The upper end of a steering kingpin on a small robot car needs a support that can be unscrewed to free the wheel. It stands on two M3 hexagon posts, 4.7 mm across flats, one 10 mm behind the other. With the front post as datum, the kingpin is 7.5 mm outboard and level with it: a brass journal, 4 mm in diameter, which turns by up to 32 degrees. A shoulder below the journal and a screw head on top lie 2.5 mm apart and must not pinch the support. A deck at the same height has its edge 3.8 mm inboard of the datum. The wheel pushes the journal sideways with up to 41 N and the shoulder upward with up to 50 N; the link of a stalled steering servo pushes the journal sideways with about 94 N. Both sides of the car need one, 6,000 a year.

The upward push bends the part most beside the posts' screw heads, by 50 N x 4.7 mm / 10 mm³, or about 23 MPa, so a flat plate does. The journal leaves 2.5 mm between shoulder and head; 1.9 mm aluminium sheet keeps 0.6 mm of that as play. A stalled servo alone puts 94 / (4 x 1.9) = 12 MPa on the pivot, low enough for brass to turn slowly in aluminium 5052-H32 without a further bush.

The pivot hole is 4.2 mm, and the two post holes 3.4 mm for M3. Two straight edges run close to the holes, the inboard one 3.3 mm from the posts' axis, which leaves 0.5 mm to the deck. An arc of 16 mm radius closes the outline and leaves 3.9 mm of metal outboard of the pivot. Corners are rounded to 3 mm.

Turned over, the same plate fits the other side. It is laser-cut, then powder-coated with the pivot hole plugged: a coat of 0.06 to 0.1 mm on the hole's wall would take 0.12 to 0.2 mm of the journal's 0.2 mm play, and the steering could bind. On the two faces the same coat still leaves at least 0.4 mm of the 0.6 mm play between shoulder and head.

CAD program (build123d, mm):

```python
"""Knuckle plate. The origin lies on the front post; the kingpin is toward +x."""

from build123d import *

KINGPIN_X = 41
PLATE_T = 1.9  # 2 mm sheet, in the shop's nearest gauge
M3_HOLE = 3.4
BUSH_D = 4
PIVOT_HOLE = BUSH_D + 0.2  # the journal turns in it
KNUCKLE_POST_X, KNUCKLE_POST_PITCH = 33.5, 10
KNUCKLE_PLATE_CORNER, KNUCKLE_PLATE_R = (-3.3, -4), 16.5

with BuildPart() as plate:
    with BuildSketch() as plan:
        with Locations(KNUCKLE_PLATE_CORNER):
            Rectangle(2 * KNUCKLE_PLATE_R, 2 * KNUCKLE_PLATE_R, align=Align.MIN)
        with Locations((KNUCKLE_PLATE_CORNER[0] + 1, KNUCKLE_PLATE_CORNER[1] + 1.5)):
            Circle(KNUCKLE_PLATE_R - 0.5, mode=Mode.INTERSECT)
        fillet(plan.vertices(), 3)
        with Locations((0, 0), (0, KNUCKLE_POST_PITCH)):
            Circle(M3_HOLE / 2, mode=Mode.SUBTRACT)
        with Locations((KINGPIN_X - KNUCKLE_POST_X, 0)):
            Circle(PIVOT_HOLE / 2, mode=Mode.SUBTRACT)
    extrude(amount=PLATE_T)

result = plate.part
```
